A small walking toy needs a shaft that brings the drive from inside its body to a gear on the left flank. Positions are in mm from the body's seam, left positive.

- Bearings: plain 2.08 plastic bores, one closed at −5.7 and open at the seam, the other from 8.0 to 10.2.
- From 0.1 to 4.7 a gear with a 2.06 bore runs loose on it.
- From 4.85 to 7.25 a plastic gear with a 1.98 bore is fixed by the factory. It must not turn or creep toward the left bearing.
- Outside, a child pushes on the driving gear by thumb after the shaft has passed through the left bearing. Its bore ends at 14.1; over the last 2.4 five ribs stand on a 1.8 circle, and elsewhere it clears 2 mm.
- Torque: up to 12 mN m, at 10 rpm.
- Handled by children, indoors and out. 100,000 a year.

One gear is fixed for good and the other goes on by thumb, so the two seats differ. For the factory's gear, a knurl on the 2 mm steel rises to 2.1 mm, and a collar of 3 × 0.6 mm gives it a stop. The collar ends at 7.85, which leaves 0.15 mm to the left bearing, so it also limits the shaft's travel that way.

The outer tip must pass a 2.08 mm bearing and still grip. It is stepped down to 1.9 mm over 2.4 mm, so its knurl rises only to 2.0, enough to bite into ribs standing on 1.8.

Cold forming from wire upsets the collar without cutting the rest of the shaft down from thicker bar, which pays at 100,000 a year. The shaft is 19.5 mm long, with chamfered ends to enter the bores. Nickel plating keeps rust off.

The model, in OpenSCAD:

```openscad
// Output shaft. z = 0 is its right end, at -5.4 from the body's seam, and +z points left. Both knurls are drawn plain.

$fn = 96;

eps = 0.01;
lead_in = 0.2;
play = 0.15;  // end play of a gear
shaft_d = 2;
shaft_chamfer = 0.3;
tip_d = 1.9;
tip_length = 2.4;
output_shaft = 19.5;
output_shaft_end = -5.4;
collar_d = 3;  // on the output shaft; the output gear is pressed up to it
collar_length = 0.6;
compound_length = 4.6;
blue_length = 2.4;
first_compound = 0.1;
blue_gear = first_compound + compound_length + play;
collar = blue_gear + blue_length;

// The outline of a shaft from its axis at an end, on along way: a chamfer, and the step down for a knurl.
function shaft_end(level, way, knurled) =
    let (
        radius = (knurled ? tip_d : shaft_d) / 2,
        step = knurled ? [[radius, tip_length], [shaft_d / 2, tip_length + lead_in]] : []
    )
    [for (p = concat([[0, 0], [radius - shaft_chamfer, 0], [radius, shaft_chamfer]], step))
        [p[0], level + way * p[1]]];

function reversed(points) = [for (i = [len(points) - 1 : -1 : 0]) points[i]];

module output_shaft_outline() {
    start = collar - output_shaft_end;
    end = start + collar_length;
    collar_points = [
        [shaft_d / 2, start], [collar_d / 2, start],
        [collar_d / 2, end], [shaft_d / 2, end]
    ];
    polygon(concat(
        shaft_end(0, 1, false),
        collar_points,
        reversed(shaft_end(output_shaft, -1, true))
    ));
}

rotate_extrude()
    output_shaft_outline();
```
